This is the lower half of the housing of a small gearmotor for a door lock, 200,000 a year, used indoors. Take z = 0 at the lock's seating face and x = 0 in the middle of its 34.6 x 16.6 mm opening, through which the part hangs with 16 mm of depth free.

A deck with a rim of 32.2 x 14.2 mm, plus crush ribs 0.13 mm proud, rests in it with its lower edge at z = -1.4. A motor of 12 x 10 mm hangs from the deck at x = 5.4; its rear boss, 5 mm across, ends at z = -12.7 and its tags at -12.8. Four 1.4 mm thread-forming screws at x = ±15.3, y = ±6.3 reach down to z = -3.5. At x = -9.4 the deck's bearing boss, 4.8 mm across with a 3 mm bore, needs backing at z = -1.4 while a pinion is pressed on above. Two 0.9 mm wires leave side by side at the +x end, held down at z = -1.4 by a tongue of the deck.

The part locates the deck, takes four screw threads and lets the wires out. Glass-filled nylon holds formed threads and is stiff at 1.2 mm walls and a 1 mm floor; at this volume it is injection moulded.

- The outside is 34 x 16 mm at the top and narrows downward with 0.5 degree draft, so at least 0.3 mm a side stays free in the opening.
- A rebate 1.3 mm deep takes the deck's rim and leaves a 0.8 mm lip.
- The corner posts have 1.1 mm pilot holes, 5 mm deep. The screws reach 3.4 mm into them. The posts are cored 7.5 mm from below to avoid thick corners.
- A hollow pillar, 5 mm across at its top, ends 0.1 mm under the bearing boss. It carries load only when the deck is pushed down, so it can't lift the deck off its seat.
- The notch is 1.8 mm wide at its bottom, for two wires, and opens upward by 5 degrees a side so that the tongue enters freely.
- The wires can't pass a plain edge of the opening: they are 0.9 mm thick, and the gap at the +x end is 0.3 mm, or 0.6 mm with the case pushed right over. A groove for them in the case's 1.2 mm end wall would leave only 0.3 mm of it when the case sits against that edge. So the lock's designer is asked for a relief in the middle of that end of the opening, 3 mm wide and reaching 2 mm further out in x, through the full thickness of the edge. The notch faces it, and even with the case against the edge the wires have 2 mm in which to turn down. The lock can't be assembled without this relief.
- A 0.2 mm recess in the floor leaves 0.5 mm under the motor's rear boss.

The part in build123d (millimetres):

```python
"""Lower case. Origin in the middle of the underside; the lock's seating face, the brief's z = 0, is at z = 14 here."""

from math import radians, tan
from build123d import *

CASE_L = 34
CASE_W = 16
CORNER_R, EDGE_R = 1, 0.2
SEAM_Z = 14
SEAM_GAP = 0.1  # the halves close on the deck's rim, which lies behind this hairline
LIP, REBATE = 0.8, 1.3  # wall beside the deck's rim, and the depth of the rim's seat in each half
WALL, FLOOR = 1.2, 1
DRAFT = 0.5  # degrees
SHUT_OFF = 5  # degrees, where one mould half shuts on the other
LEAD_IN = 0.3
SCREWS_X, SCREWS_Y = 30.6, 12.6
POST_R = 1.6  # corner posts
POST_CORE_D, POST_CORE_DEPTH = 1.6, 7.5  # cored from the underside
ROOM_L, ROOM_W = CASE_L - 2 * WALL, CASE_W - 2 * WALL
SEAT_L, SEAT_W = CASE_L - 2 * LIP, CASE_W - 2 * LIP
LOWER_TOP_Z = SEAM_Z - SEAM_GAP
CASE_PILOT_D = 1.1
CASE_PILOT_DEPTH = 5
STAGE_1 = 0.3, 8, 36
STAGE_4 = 0.4, 11, 30
OUTPUT_X = -9.4
MIDDLE_X = OUTPUT_X + STAGE_4[0] * (STAGE_4[1] + STAGE_4[2]) / 2
MOTOR_X = MIDDLE_X + STAGE_1[0] * (STAGE_1[1] + STAGE_1[2]) / 2
FLOOR_RECESS_L, FLOOR_RECESS_W, FLOOR_RECESS_DEPTH = 7, 12, 0.2
PILLAR_D, PILLAR_BORE, PILLAR_GAP = 5, 3.4, 0.1  # backs the deck when the pinion is pushed on
SKIRT_Z = LOWER_TOP_Z - REBATE
WIRE_D = 0.9
NOTCH_W, NOTCH_Z = 2 * WIRE_D, SKIRT_Z - WIRE_D  # both wires lie snug in it, under the deck's tongue


def lean(height, angle=DRAFT):
    """How far a drafted wall moves over its height."""
    return height * tan(radians(angle))


def turned(*corners):
    """The solid of revolution about z of an outline of (radius, z) corners."""
    with BuildPart(mode=Mode.PRIVATE) as solid:
        with BuildSketch(Plane.XZ):
            with BuildLine():
                Polyline(*corners, close=True)
            make_face()
        revolve(axis=Axis.Z)
    return solid.part


def core_pin(diameter, mouth, end, lead_in=0.0, draft=DRAFT):
    """A moulded hole along z from its mouth to its end, with draft and a chamfered mouth."""
    radius, way = diameter / 2, 1 if end > mouth else -1
    rim = [(radius + lead_in, mouth), (radius, mouth + way * lead_in)] if lead_in else [(radius, mouth)]
    return turned((0, mouth), *rim, (radius - lean(abs(end - mouth), draft), end), (0, end))


def case_room(depth):
    """The hollow of a case half, from its open face along +z, with the rebate that takes the deck's rim."""
    with BuildPart(mode=Mode.PRIVATE) as room:
        with BuildSketch():
            Rectangle(ROOM_L, ROOM_W)
        extrude(amount=depth, taper=DRAFT)
        fillet(room.faces().sort_by(Axis.Z)[-1].edges(), LEAD_IN)
        with BuildSketch():
            Rectangle(SEAT_L, SEAT_W)
        extrude(amount=REBATE)
        with BuildSketch():
            Rectangle(SEAT_L + 2 * LEAD_IN, SEAT_W + 2 * LEAD_IN)
        extrude(amount=LEAD_IN, taper=45)
        with GridLocations(SCREWS_X, SCREWS_Y, 2, 2):
            add(turned((0, 0), (POST_R, 0), (POST_R + lean(depth), depth), (0, depth)), mode=Mode.SUBTRACT)
    return room.part


def notch_profile(bottom, top, play=0.0):
    """The wire notch in the lower case's end wall, as (y, z) corners between two heights above the underside."""
    low, high = (NOTCH_W / 2 - play + lean(z - NOTCH_Z, SHUT_OFF) for z in (bottom, top))
    return (-low, bottom), (low, bottom), (high, top), (-high, top)


pillar = SKIRT_Z - PILLAR_GAP
with BuildPart() as case:
    with BuildSketch(Plane.XY.offset(LOWER_TOP_Z).rotated((180, 0, 0))):
        RectangleRounded(CASE_L, CASE_W, CORNER_R)
    extrude(amount=LOWER_TOP_Z, taper=DRAFT)
    fillet(case.faces().sort_by(Axis.Z)[0].edges(), EDGE_R)
    with Locations(Location((0, 0, LOWER_TOP_Z), (180, 0, 0))):
        add(case_room(LOWER_TOP_Z - FLOOR), mode=Mode.SUBTRACT)
    # Recess under the motor's rear boss and tags
    with BuildSketch(Plane.XY.offset(FLOOR).rotated((180, 0, 0))):
        with Locations((MOTOR_X, 0)):
            RectangleRounded(FLOOR_RECESS_L, FLOOR_RECESS_W, CORNER_R)
    extrude(amount=FLOOR_RECESS_DEPTH, taper=45, mode=Mode.SUBTRACT)
    # Pillar under the output's bearing
    with Locations((OUTPUT_X, 0)):
        add(turned((PILLAR_BORE / 2 - lean(pillar - FLOOR), FLOOR), (PILLAR_D / 2 + lean(pillar - FLOOR), FLOOR), (PILLAR_D / 2, pillar), (PILLAR_BORE / 2, pillar)))
    # Wire notch
    with BuildSketch(Plane.YZ.offset(CASE_L / 2)):
        Polygon(*notch_profile(NOTCH_Z, LOWER_TOP_Z), align=None)
    extrude(amount=-2 * WALL, mode=Mode.SUBTRACT)
    # Pilot holes, and the posts cored from below
    with GridLocations(SCREWS_X, SCREWS_Y, 2, 2):
        add(core_pin(CASE_PILOT_D + lean(CASE_PILOT_DEPTH), LOWER_TOP_Z, LOWER_TOP_Z - CASE_PILOT_DEPTH, EDGE_R), mode=Mode.SUBTRACT)
        add(core_pin(POST_CORE_D, 0, POST_CORE_DEPTH), mode=Mode.SUBTRACT)

result = case.part
```
